Each drive wheel of a warehouse robot hangs on a sprung arm that turns on a 16 mm pin. A chassis rail holds the pin's inner end, and this part holds the outer end, with its inner face 98.2 mm from the rail. The pin's axis lies 24 mm above a steel floor plate, which is solid from 45 mm ahead of the axis to 33 mm behind it; spring, wheel load and traction put up to 2 kN on this end, mostly backward and upward, and 400 pieces are needed a year for dry indoor use.

The part is a small upright on a steel floor, so I cut it from 6 mm S235 by laser and weld it on. At 2 kN the pin presses on its hole with 2,000 / (16 x 6) = 21 MPa, which is low.

The pull tries to tip the lug backward and lift its front. The foot therefore runs 50 mm ahead of the pin and only 28 behind. Of its 78 mm, 73 stand on the plate. The moment of 2,000 x 24 = 48 N m gives about 9 MPa over that length.

There are 16 mm of steel above the hole, and the upper corners are rounded.

Welding shifts the lug a little, and a tilted pin would bind the arm. So the laser cuts this hole and the one in the rail at 15 mm, and after welding both are drilled out and reamed in line to 16 mm, the finished size that the program draws.

The part in CadQuery (millimetres):

```python
"""Pivot lug. x = 0 is the drive wheels' axle, with +x backward; z = 0 is the ground, 30 below the top of the floor plate; y = 0 is the middle of the lug's thickness."""

import cadquery as cq

FLOOR_Z = 30
PLATE_T = 6
PIVOT = (-125, 54)
PIVOT_D = 16


x, z = PIVOT
lug = (
    cq.Workplane("XZ")
    .polyline([(x - 50, FLOOR_Z), (x + 28, FLOOR_Z), (x + 24, z + 24), (x - 22, z + 24)])
    .close()
    .extrude(PLATE_T / 2, both=True)
    .edges("|Y and >Z")
    .fillet(16)
)
lug = lug.cut(cq.Workplane("XZ").moveTo(x, z).circle(PIVOT_D / 2).extrude(PLATE_T, both=True))

result = lug
```
